Close the left side of a foam-filled −30 °C freezer cabinet, 1,574 mm high and 787.5 mm deep, and give its door a face to seal on. Measured inward from the outer side face, the door's magnetic gasket lands from 33.8 to 46.2 mm, pulling 30 N along its length, and a plastic strip begins at 47 mm; the door's catch needs two M6 screws at 12.5 mm, 15 mm above and 29 mm below mid-height, into a tapped plate behind, and a locked door can pull it with 190 N. Floor and roof bring 20 mm flanges to lap inside the wall, the rear sheet is held by 4.2 mm tapping screws at 12 mm, 250 and 750 mm above and below mid-height, and the outside, at up to 28 °C, is wiped with 70 % ethanol; 2,000 are needed a year.

The gasket's magnets decide the material: the sealing face must be magnetic steel. I use 0.8 mm DC01 sheet, laser cut and folded. The foam bonds to it and keeps the large face flat, so the sheet can be thin.

The front flange is 47 mm wide and ends at the plastic strip. The gasket's face ends at 46.2 mm, which leaves 0.8 mm of steel beside it. Folding this flange from the side sheet avoids a seam along the seal.

The rear flange is 20 mm wide. Its four 3.2 mm pilot holes lie 12 mm from the side, clear of the bend and 8 mm from the free edge. The catch gets two 6.6 mm clearance holes, because 0.8 mm of sheet is less than one M6 thread pitch.

Top and bottom edges stay plain, so the floor's and roof's flanges slip inside for spot welding. Powder coating follows, since paint would insulate the welding electrodes.

CAD program (OpenSCAD, mm):

```openscad
// Left wall. x = 0 is the cabinet's front face, with +x toward the door; y = 0 is the
// middle of the cabinet's width, so the outer side face is at y = -355.5; z = 0 is mid-height.

$fn = 96;
eps = 0.01;

SKIN = 0.8;
LAP = 20;  // rear flange, for the rear sheet's screws
LAP_HOLE = 12;  // from a flange's heel to its screws
PILOT = 3.2;
CLEAR_M6 = 6.6;
WIDTH = 711;
FLOOR_Z = 80;
ROOM_W = 610;
ROOM_D = 737;
ROOM_H = 1473;
WALL = (WIDTH - ROOM_W) / 2;
DEPTH = ROOM_D + WALL;
BODY_H = ROOM_H + 2 * WALL;
RIM = 47;  // the steel flange that the gasket seals on
BACK_SCREWS = [for (z = [-750, -250, 250, 750]) [LAP_HOLE - WIDTH / 2, z]];
BODY_Z = FLOOR_Z + BODY_H / 2;

DOOR_H = 1554;
THRUST = 3;  // the flange of the bush, on which the door stands
DOOR_Z = FLOOR_Z + THRUST + DOOR_H / 2;
CATCH_SCREWS = [for (z = [-22, 22]) [-343, z]];

function arc(centre, r, from, to, steps = $fn / 4) =
    [for (i = [0:steps])
        let (a = from + (to - from) * i / steps)
        centre + r * [cos(a), sin(a)]];

// Holes along x, at [y, z] points
module drill(d, ends, points) {
    for (p = points)
        translate([ends[0] - eps, p[0], p[1]])
            rotate([90, 0, 90])
                cylinder(d = d, h = ends[1] - ends[0] + 2 * eps);
}

// Folded sheet: back flange, side and front rim
module side_profile() {
    y = WIDTH / 2;
    inner = SKIN;
    outer = inner + SKIN;
    back = [outer - DEPTH, outer - y];
    front = [-outer, outer - y];
    polygon(concat(
        [[-DEPTH, LAP - y]],
        arc(back, outer, 180, 270),
        arc(front, outer, 270, 360),
        [[0, RIM - y], [-SKIN, RIM - y]],
        arc(front, inner, 360, 270),
        arc(back, inner, 270, 180),
        [[SKIN - DEPTH, LAP - y]]
    ));
}

module shell_side(screws) {
    difference() {
        linear_extrude(BODY_H, center = true)
            side_profile();
        drill(PILOT, [-DEPTH, SKIN - DEPTH], BACK_SCREWS);
        drill(CLEAR_M6, [-SKIN, 0], screws);
    }
}

shell_side([for (p = CATCH_SCREWS) [p[0], p[1] + DOOR_Z - BODY_Z]]);
```
